A treatment machine on a cart sits on a platform that overhangs the bed and turns through 90° for storage. This part is the fixed axle that carries it. All distances are from the front face of the front support plate, positive toward the bed.

- Supports: two 4 mm plates with 30.2 mm holes, front faces at 0 and −34 mm; welded.
- Platform sleeve: two plain polymer bushes for a 30 mm shaft. The outer flange face of the front one is at 291 mm.
- A brake washer must press on that flange face with 1,460 N. Its screw pulls on a nut 23.9 mm in diameter and 38 mm long, inside the axle's free end, with a 6 mm cross hole 30 mm from its outer face.
- Load: 343 N down at 267 mm.
- Slow turning by hand, a few times a day; 1,200 a year.

The nut has to sit inside, so the axle is a tube: drawn S235, 30 × 3 mm, whose 24 mm bore takes the 23.9 mm nut. A 6 mm cross hole, 30 mm from the free end, pins it.

The bending moment at the front plate is 343 × 0.267 = 92 N m. With a section modulus of 1,535 mm³ that gives 60 MPa, about a quarter of yield.

Drawn tube isn't round or smooth enough for polymer bushes, so the outside is ground centreless to 29.9 mm over its full length. That needs no centres and no shoulders, and the tube also passes through the plates.

The axle is 328 mm long. Its free end stops at 287 mm, 4 mm short of the bush flange, so the washer presses on the bush and not on the axle. The other end stands 3 mm behind the rear plate, where the weld runs round it.

CAD program (build123d, mm):

```python
"""Arm. It lies along y: the front face of the front plate is at y = 177, and the free end points to -y, toward the bed."""

from math import radians, tan
from build123d import *

CART_D = 30
UPRIGHT_Y = 196
ARM_WALL = 3
ARM_D = 29.9
ARM_Y0 = -110
ARM_Y1 = UPRIGHT_Y + 22
ARM_PIN_D = 6
ARM_PIN_AT = 30
ARM_PIN_Y = ARM_Y0 + ARM_PIN_AT


def peg(at, d, length, way=(0, 0, 1), draft=0.0):
    """A round pin or hole that narrows by draft toward its tip."""
    plane = Plane(at, z_dir=way)
    return Solid.make_cone(d / 2, d / 2 - length * tan(radians(draft)), length, plane) if draft else Solid.make_cylinder(d / 2, length, plane)


def straight_tube(d, wall, length, plane):
    with BuildPart() as part:
        with BuildSketch(plane):
            Circle(d / 2)
            Circle(d / 2 - wall, mode=Mode.SUBTRACT)
        extrude(amount=length)
    return part.part


with BuildPart() as part:
    add(straight_tube(ARM_D, ARM_WALL - (CART_D - ARM_D) / 2, ARM_Y1 - ARM_Y0, Plane.XZ.offset(-ARM_Y1)))
    add(peg((-CART_D, ARM_PIN_Y, 0), ARM_PIN_D, 2 * CART_D, (1, 0, 0)), mode=Mode.SUBTRACT)

result = part.part
```
